A servo motor turns a robot's waist through one pair of spur gears and a reducer of 35.61 to 1. Please design the gear on the motor's shaft.

All distances run down the shaft from the motor's mounting face. The shaft is 35 mm thick and ends at 79 mm. It has a shoulder at 4.5 mm, a 10 x 8 mm key and an M12 thread in its end. A 50 mm lip seal runs between 7 and 15 mm. The mating gear has 92 teeth of module 2.5, 20°, thinned by 0.06 mm, between 62 and 86 mm; its axis is 145 mm away. The motor is lowered in through a 76 mm bore with the gear in place.

Torque is 35 N m, 88 at the peak, in both directions, at up to 3,300 rpm, in grease. Backlash shows at the gripper, so keep it near 0.12 mm. We have no hardening furnace. 300 a year.

The centre distance fixes the teeth: 2 x 145 / 2.5 - 92 = 24. They are 65 mm over their tips and pass the 76 mm bore. At 26 mm wide they overlap the mating gear by 1 mm on each side. Thinning them by 0.06 mm makes up the 0.12 mm of backlash.

At the peak the tooth force is 88 / 0.030 = 2.9 kN. The gear is hobbed from quenched and tempered 42CrMo4 and sent out for nitriding, which hardens the flanks without a quench that would distort them.

Gear and seal land are one piece. The hub is ground to 50 mm for the lip and rests on the shaft's shoulder at 4.5 mm. The body runs 8 mm past the shaft's end, so a screw and a wide washer can pull it tight. The keyway runs right through for broaching; its corners leave 5.5 mm under the tooth roots and 3.6 mm under the seal's land. Left open, it would also let grease creep over the key and past the lip seal. So at assembly the keyway is filled with sealing compound from the key's end to the washer, and the washer and the screw's head are bedded in it. The compound is renewed whenever the gear comes off.

The model, in CadQuery:

```python
"""Waist pinion; z = 0 is the motor's mounting face, and the shaft points to -z."""

import math
import cadquery as cq


def polar(r, angle):
    return r * math.cos(math.radians(angle)), r * math.sin(math.radians(angle))


LEAD = 0.8                                     # lead-in of bores, seats and spigots
SEAL_50_D = 50
WAIST_MOTOR = dict(pilot=3, shaft=35, key=(10, 8, 50))
SHAFT_LAND = 1.5                               # the shaft's shoulder stands so far before the spigot's face, and keeps the gear off it
MODULE = 2.5
PINION_TEETH = 24
BACKLASH = 0.06
GEAR_Z = 326
GEAR_W = 24
WAIST_PAD_Z = 382
WAIST_ADAPTER_T = 30

PINION_END, PINION_HUB = GEAR_Z - 1 - WAIST_PAD_Z - WAIST_ADAPTER_T, -WAIST_MOTOR["pilot"] - SHAFT_LAND
PINION_TOP = PINION_END + GEAR_W + 2


def involute_teeth(count, z0):
    """A spur gear's outline, 20 degrees, with its first tooth on +x."""
    pitch = MODULE * count / 2
    base, root, tip = pitch * math.cos(math.radians(20)), pitch - 1.25 * MODULE, pitch + MODULE
    roll = lambda r: math.degrees(math.tan(math.acos(base / r)) - math.acos(base / r))
    half = lambda r: 90 / count - math.degrees(BACKLASH / 2 / pitch) + roll(pitch) - roll(max(r, base))
    flank = [root + (tip - root) * k / 6 for k in range(7)]
    outline = cq.Workplane("XY", origin=(0, 0, z0)).moveTo(*polar(root, -half(root)))
    for at in [360 * k / count for k in range(count)]:
        outline = (
            outline
            .spline([polar(r, at - half(r)) for r in flank[1:]], includeCurrent=True)
            .threePointArc(polar(tip, at), polar(tip, at + half(tip)))
            .spline([polar(r, at + half(r)) for r in flank[-2::-1]], includeCurrent=True)
            .threePointArc(polar(root, at + 180 / count), polar(root, at + 360 / count - half(root)))
        )
    return outline.close()


def keyway_top(motor):
    return motor["shaft"] / 2 + 0.4 * motor["key"][1] + 0.1


def hub_keyway(motor, z0, z1):
    return (
        cq.Workplane("XY", origin=(0, 0, z0))
        .box(keyway_top(motor), motor["key"][0], z1 - z0, centered=(False, True, False))
    )


pinion = (
    involute_teeth(PINION_TEETH, PINION_END)
    .extrude(PINION_TOP - PINION_END)
    .faces(">Z").workplane(origin=(0, 0, 0))
    .circle(SEAL_50_D / 2).extrude(PINION_HUB - PINION_TOP)
    .faces(">Z").edges().chamfer(1.2)
    .faces(">Z").workplane(origin=(0, 0, 0))
    .hole(WAIST_MOTOR["shaft"])
    .faces(">Z").edges(cq.selectors.RadiusNthSelector(0)).chamfer(LEAD)
    .cut(hub_keyway(WAIST_MOTOR, PINION_END, 0))      # filled with sealing compound from the key's end to the washer, to keep the grease in
)

result = pinion
```
